- Closes the robot end of a tool changer's air cylinder, stops the piston there, and centres the changer on the robot's adapter.
- z counts from the coupling plane toward the robot. The cylinder's end face is at z = 22, inside a 70 mm collar that ends at z = 25.
- Piston when drawn back: 45.9 mm across up to z = 23.8, then a 28 mm pad whose top must stop at z = 26.8. It arrives with up to 1,090 N.
- Air at 7 bar comes up a 1.5 mm hole at 290°, radius 24.6, and must reach the piston.
- Seal: O-ring, 51.5 mm bore, 1.5 mm cord.
- Body threads: four M3 on radius 31, at 45° and every 90°.
- Adapter: flat face at z = 26 with a 40 H7 centre at least 5 mm deep. Six M4 pass on radius 30.5, every 60° from 0°; two 5 mm dowels on radius 31, at 15° and 165°.
- 600 needed yearly.

The load is modest and mass counts at the wrist, so the cover is 7075-T6, turned and bored from bar, milled and drilled from both sides, then hard anodised.

The plate is 69.92 mm across and 4 mm thick, a slip fit in the collar. The dowels pass through with 0.03 mm of play and place it more closely.

The piston's pad ends above the adapter's face, so its 30 mm pocket runs up into the spigot. The spigot is 39.98 mm across and 4 mm high, which leaves 3.2 mm over the pocket. This uses depth that the adapter's centre already offers. Around the pocket a 47 mm room clears the crown by 0.2 mm, so the pad alone makes the stop.

The O-ring groove is 1.2 mm deep, for a squeeze of 20%. A slot at 290° leads air from the riser to the piston. The M3 heads are countersunk below the adapter's face.

The part in CadQuery (millimetres):

```python
"""Cover. Closes the cylinder, stops the piston and pilots the changer on the robot's adapter."""

import math
import cadquery as cq

LEAD_IN = 0.3
PILOT_LEAD = 0.6
SEAT_D = 70  # the collar's H7 bore
MOUNT_R, MOUNT_ANGLES = 30.5, range(0, 360, 60)
HOLE_R = 31  # circle of dowels and screws
CLEAR_D = {3: 3.4, 4: 4.5, 5: 5.5}
LOCK_ANGLE = 290  # where the air's riser comes up
FEED_D = 1.5
SLOT_FROM = 21  # the slot leads on from the riser to the piston
CYLINDER_D, CYLINDER_TOP = 46, 22  # fine bored, hard anodised and polished to Ra 0.2
GROOVE_W = 2
GROOVE_DEPTH = 1.2
FACE_GROOVE_R = 26.3
MOUNT_D = 4.8
BUSH_TOP = 11
DOWEL_D = 5
COVER_DOWEL_PLAY = 0.03
ROBOT_DOWEL_ANGLES = (15, 165)  # these pass through the cover into the robot's adapter
STROKE = 10.8
PISTON_Z = BUSH_TOP + STROKE
CROWN_T = 2
PAD_D = 28
PAD_H = 3
CROWN_Z = PISTON_Z + CROWN_T
PAD_TOP = CROWN_Z + PAD_H
COVER_D = SEAT_D - 0.08  # a turned slip fit; the two robot dowels fix the cover more closely
COVER_T, COVER_ROOM_D, COVER_ROOM_Z, COVER_POCKET_D = 4, CYLINDER_D + 1, CROWN_Z + 0.2, PAD_D + 2
COVER_SCREW_ANGLES = range(45, 360, 90)
COVER_SCREW_M = 3
COVER_SINK_D = 7
SPIGOT_D, SPIGOT_H = 39.98, 4  # for a 40 H7 centre in the robot's adapter, as in ISO 9409-1-63
COVER_TOP = CYLINDER_TOP + COVER_T


def polar(radius, angle):
    return radius * math.cos(math.radians(angle)), radius * math.sin(math.radians(angle))


rim, spigot, room, pocket = COVER_D / 2, SPIGOT_D / 2, COVER_ROOM_D / 2, COVER_POCKET_D / 2
groove_inner, groove_outer = FACE_GROOVE_R - GROOVE_W / 2, FACE_GROOVE_R + GROOVE_W / 2

underside = cq.Workplane("XY", origin=(0, 0, CYLINDER_TOP))
top = cq.Workplane("XY", origin=(0, 0, COVER_TOP))
# looks up from the underside, so its y axis and its angles are reversed
from_below = cq.Workplane(cq.Plane(origin=(0, 0, CYLINDER_TOP), xDir=(1, 0, 0), normal=(0, 0, -1)))
from_below = cq.Workplane(cq.Plane(origin=(0, 0, CYLINDER_TOP), xDir=(1, 0, 0), normal=(0, 0, 1)))

cover = (
    cq.Workplane("XZ")
    .polyline([
        (0, PAD_TOP), (pocket, PAD_TOP), (pocket, COVER_ROOM_Z), (room, COVER_ROOM_Z), (room, CYLINDER_TOP),
        (rim - LEAD_IN, CYLINDER_TOP), (rim, CYLINDER_TOP + LEAD_IN), (rim, COVER_TOP - LEAD_IN),
        (rim - LEAD_IN, COVER_TOP), (spigot, COVER_TOP),
        (spigot, COVER_TOP + SPIGOT_H - PILOT_LEAD), (spigot - PILOT_LEAD, COVER_TOP + SPIGOT_H),
        (0, COVER_TOP + SPIGOT_H)])
    .close()
    .revolve(360, (0, 0, 0), (0, 1, 0))
)

# The face O-ring's groove, and the slot that joins it and the riser to the cylinder
cover = (
    cover.copyWorkplane(underside)
    .circle(groove_outer).circle(groove_inner)
    .cutBlind(GROOVE_DEPTH)
    .copyWorkplane(underside)
    .pushPoints([polar((SLOT_FROM + groove_inner) / 2, LOCK_ANGLE)])
    .slot2D(groove_inner - SLOT_FROM + FEED_D, FEED_D, LOCK_ANGLE)
    .cutBlind(GROOVE_DEPTH)
)

# Mounting holes and countersunk cover screws, from above
cover = (
    cover.copyWorkplane(top)
    .pushPoints([polar(MOUNT_R, angle) for angle in MOUNT_ANGLES])
    .hole(MOUNT_D)
    .copyWorkplane(top)
    .pushPoints([polar(HOLE_R, angle) for angle in COVER_SCREW_ANGLES])
    .cskHole(CLEAR_D[COVER_SCREW_M], COVER_SINK_D, 90)
)

# Robot dowels, with their lead-in at the underside
from_below = cq.Workplane(cq.Plane(origin=(0, 0, CYLINDER_TOP), xDir=(1, 0, 0), normal=(0, 0, -1)))
cover = (
    cover.copyWorkplane(from_below)
    .pushPoints([polar(HOLE_R, -angle) for angle in ROBOT_DOWEL_ANGLES])
    .cskHole(DOWEL_D + COVER_DOWEL_PLAY, DOWEL_D + 2 * LEAD_IN, 90)
)

result = cover
```
